The gate closes the mouth of a fall-arrest hook and is opened by a gloved thumb. Datum: its pivot; x toward its tip, y outward, z across.

- Hook plate: 6.5 mm thick, centred on z = 0.
- Pivot rivet: 5.88 mm shank from a head at z = 10.7 to a shoulder at z = -9, then a 4.9 mm neck to z = -10.5, where it is set.
- Shut, the gate stops under a lip at y = 10.6, x = 46 to 54. Beyond it a 6.5 mm thick tongue reaches down to y = 5, and the solid nose starts at x = 61.8.
- It opens 28.5° inward, passing between lever walls at z = ±9.
- Lock: two 1.5 mm thick fingers, z = 3.45 to 4.95 on each side, end at (27.4, -20.8). Their force must point at (32.3, -38.4).
- A spring with coils out to z = ±8.8 sits inside and presses outward at y = 9.1.
- Loads: 1 kN inward at x = 40, so 1.93 kN at the lock; 1.5 kN sideways at x = 30.
- Outdoors; 50,000 a year.

A channel folded from 1.5 mm C45 strip straddles the plate, holds the spring and gives the thumb a broad back. It is 21 mm wide, so its walls stand at z = 9 to 10.5, outside the coils. A progressive die suits the volume; the part is then hardened and zinc plated.

Below y = -5 the walls step inward to z = 3.45. That lines the legs up with the fingers, lets the plate guide them with 0.2 mm a side, and takes them between the lever's walls. Each leg ends in a face square to the line toward (32.3, -38.4), 0.25 mm from the finger. A pressed rib, 0.5 mm high, stiffens the leg.

The tip ends at x = 60.3. An 8 mm wide notch, open at the tip, takes the tongue and with it the side load. One wall has a 6 mm hole for the shank, the other 5 mm for the neck. The back has 26 serrations at 1.25 mm pitch that run round the folds. They are sawn, 0.2 mm deep, because our die can't coin across a fold.

The part in FreeCAD (millimetres):

```python
"""Gate."""

import math
import FreeCAD as App
import Part
from FreeCAD import Vector

PLATE = 6.5
SHEET, FOLD_R, CHANNEL = 1.5, 3, 21
BACK_FLAT = CHANNEL / 2 - FOLD_R - SHEET
SIDE_PLAY = 0.2  # the plate guides legs and fingers, and so keeps them in line
STEP_FROM, STEP_ANGLE, STEP_R = -5, 70, 2.25  # below STEP_FROM the walls step inward
STEP_DEPTH = (CHANNEL - PLATE) / 2 - SHEET - SIDE_PLAY
STEP_FLAT = (STEP_DEPTH - (2 * STEP_R + SHEET) * (1 - math.cos(math.radians(STEP_ANGLE)))) / math.sin(math.radians(STEP_ANGLE))
GATE_BACK = 10.6
GATE_HEEL = -4.5
GATE_TIP = 60.3
LEG = [(23.3, -21.7, 2), (28.3, -20.3, 1.2), (31.4, -16.2, 4)]
GATE_WALL = [(GATE_HEEL, 15), (GATE_HEEL, 6), (-7, -9, 1), (8.4, -9, 2), *LEG,
             (26.6, -7.5, 3), (52, -1.5, 10), (59.2, -1.5, 2), (GATE_TIP, 6), (GATE_TIP, 15)]
NOTCH_FROM, NOTCH_WIDTH, NOTCH_R = 52.5, 8, 1  # takes the nose's tongue
PIVOT_HOLE, NECK_HOLE = 6, 5
LEG_RIB = {"at": (23.4, -16.1), "angle": -45, "l": 6.5, "w": 3.2, "h": 0.5}  # stiffens the leg; the lever's finger has no room for such a rib
GROOVES, GROOVE_PITCH, GROOVE_WIDTH, GROOVE_DEPTH = 26, 1.25, 0.5, 0.2
GROOVE_RUNOUT = 10  # the serrations are sawn, since the die coins nothing across a fold
GATE_GRIP = {"from": 14, "wrap": 82}

X, Z = Vector(1, 0, 0), Vector(0, 0, 1)
X_FROM, X_LENGTH = -20, 100  # sheet to be trimmed reaches past both ends of the part


def region(corners):
    """The space inside an outline, half a channel wide and more."""
    points = [Vector(c[0], c[1], 0) for c in corners]
    body = Part.Face(Part.makePolygon(points + points[:1])).extrude(Vector(0, 0, CHANNEL))
    for x, y, *radius in corners:
        if radius:
            middle = Vector(x, y, CHANNEL / 2)
            corner = [e for e in body.Edges if e.CenterOfMass.distanceToPoint(middle) < 1e-5]
            body = body.makeFillet(radius[0], corner)
    return body


def bend(radius, start, end):
    """The step from end to end of an arc that turns from one heading to another."""
    r = math.copysign(radius, end - start)
    a, b = math.radians(start), math.radians(end)
    return Vector(0, r * (math.cos(a) - math.cos(b)), r * (math.sin(b) - math.sin(a)))


def arc(point, radius, start, end):
    """An arc from a point on, across the channel; heading 0 is +z, heading 90 is +y."""
    middle = point + bend(radius, start, (start + end) / 2)
    return Part.Arc(point, middle, point + bend(radius, start, end)).toShape()


def emboss(form, level):
    """The metal that a pressed form adds to a wall whose outside lies at level, and the hollow behind it."""
    h, r = form["h"], form["w"] / 2
    straight = form["l"] - form["w"]
    y = -straight / 2
    section = Part.makePolygon([
        Vector(-r - h, y, 0), Vector(r + h, y, 0), Vector(r, y, h), Vector(-r, y, h), Vector(-r - h, y, 0),
    ])
    middle = Part.Face(section).extrude(Vector(0, straight, 0))
    end = Part.makeCone(r + h, r, h, Vector(0, straight / 2, 0), Z, 180)
    bump = middle.multiFuse([end, end.rotated(Vector(), Z, 180)]).removeSplitter()
    bump = bump.rotated(Vector(), Z, form["angle"] - 90).translated(Vector(*form["at"], level))
    return bump, bump.translated(Vector(0, 0, -SHEET))


def groove(back, wrap):
    """Half of a serration, seen along the channel."""
    x = -GROOVE_WIDTH / 2
    fold_from = Vector(x, back - GROOVE_DEPTH, BACK_FLAT)
    fold_r = FOLD_R + SHEET - GROOVE_DEPTH
    fold_to = fold_from + bend(fold_r, 0, -wrap)
    runout_to = fold_to + bend(GROOVE_RUNOUT, -wrap, 20 - wrap)
    section = Part.Wire([
        arc(fold_from, fold_r, 0, -wrap),
        arc(fold_to, GROOVE_RUNOUT, -wrap, 20 - wrap),
        Part.makePolygon([
            runout_to,
            Vector(x, back + 1, CHANNEL),
            Vector(x, back + 1, 0),
            Vector(x, back - GROOVE_DEPTH, 0),
            fold_from,
        ]),
    ])
    return Part.Face(section).extrude(Vector(GROOVE_WIDTH, 0, 0))


def step_bend(centre, level, space):
    """One bend of the step, from the wall at level upward; its edges stand square to the sheet."""
    line = Part.makeLine(Vector(X_FROM, centre.y, level), Vector(X_FROM + X_LENGTH, centre.y, level))
    metal = line.extrude(Vector(0, 0, -SHEET)).revolve(centre, X, STEP_ANGLE)

    over = 3  # degrees by which the trimming faces overshoot the bend
    skin = line.rotated(centre, X, -over).revolve(centre, X, STEP_ANGLE + 2 * over)
    count = 60
    sides = []
    for edge in skin.common(space).Edges:
        if abs(edge.Vertexes[0].Y - edge.Vertexes[-1].Y) < 1e-3:
            continue  # runs along the bend
        points = edge.discretize(Number=count)
        rails = []
        for r in (STEP_R - 1, STEP_R + SHEET + 1):
            rail_points = []
            for p in points:
                spoke = Vector(0, p.y - centre.y, p.z - centre.z)
                spoke.normalize()
                rail_points.append(Vector(p.x, centre.y, centre.z) + spoke * r)
            rail = Part.BSplineCurve()
            rail.interpolate(Points=rail_points, Parameters=[i / (count - 1) for i in range(count)])
            rails.append(rail.toShape())
        sides.append(Part.makeRuledSurface(rails[0], rails[1]))

    pieces = metal.generalFuse(sides, 1e-4)[0].Solids
    return sorted(pieces, key=lambda piece: piece.CenterOfMass.x)[1]  # between the two offcuts


def channel(wall, back, grip, form):
    """A folded channel with stepped walls: its outer skin, trimmed to the wall's outline and thickened inward."""
    space = region(wall)
    side = CHANNEL / 2
    level = side - STEP_DEPTH

    # the back, the fold and the wall down to the step
    outer = Vector(X_FROM, back, BACK_FLAT)
    inner = Vector(X_FROM, back - SHEET, BACK_FLAT)
    section = Part.Wire([
        arc(outer, FOLD_R + SHEET, 0, -90),
        Part.makePolygon([
            outer + bend(FOLD_R + SHEET, 0, -90),
            Vector(X_FROM, STEP_FROM, side),
            Vector(X_FROM, STEP_FROM, side - SHEET),
            inner + bend(FOLD_R, 0, -90),
        ]),
        arc(inner, FOLD_R, 0, -90),
        Part.makePolygon([inner, Vector(X_FROM, back - SHEET, 0), Vector(X_FROM, back, 0), outer]),
    ])
    upper = Part.Face(section).extrude(Vector(X_LENGTH, 0, 0)).common(space)

    # the step
    angle = math.radians(STEP_ANGLE)
    step_to = STEP_FROM - (2 * STEP_R + SHEET) * math.sin(angle) - STEP_FLAT * math.cos(angle)
    upper_centre = Vector(0, STEP_FROM, side - STEP_R - SHEET)
    lower_centre = Vector(0, step_to, level + STEP_R)
    inward = Vector(0, math.sin(angle), -math.cos(angle))
    flat_from = upper_centre - inward * (STEP_R + SHEET)
    flat_to = lower_centre + inward * STEP_R
    line = Part.makeLine(flat_from + X * X_FROM, flat_from + X * (X_FROM + X_LENGTH))
    flat = line.extrude(flat_to - flat_from).common(space).Faces[0].extrude(inward * SHEET)
    upper_bend = step_bend(upper_centre, side, space)
    lower_bend = step_bend(lower_centre, level, space)

    # the wall below the step
    lower = Part.makeBox(X_LENGTH, 15, SHEET, Vector(X_FROM, step_to - 15, level - SHEET)).common(space)

    half = upper.multiFuse([upper_bend, flat, lower_bend, lower], 1e-4)

    raised, hollow = emboss(form, level)
    half = half.fuse(raised).cut(hollow)

    serration = groove(back, grip["wrap"])
    half = half.cut([serration.translated(Vector(grip["from"] + i * GROOVE_PITCH, 0, 0)) for i in range(GROOVES)])

    neck = Part.makeCylinder(NECK_HOLE / 2, CHANNEL, Vector(0, 0, -CHANNEL))
    pivot = Part.makeCylinder(PIVOT_HOLE / 2, CHANNEL)
    return half.fuse(half.mirror(Vector(), Z)).cut(neck).cut(pivot)


notch = Part.makeBox(2 * (GATE_TIP - NOTCH_FROM), GATE_BACK, NOTCH_WIDTH, Vector(NOTCH_FROM, 0, -NOTCH_WIDTH / 2))
notch = notch.makeFillet(NOTCH_R, [e for e in notch.Edges if abs(e.Vertexes[0].Y - e.Vertexes[1].Y) > 1e-6])

result = channel(GATE_WALL, GATE_BACK, GATE_GRIP, LEG_RIB).cut(notch).removeSplitter()
Part.show(result)
```
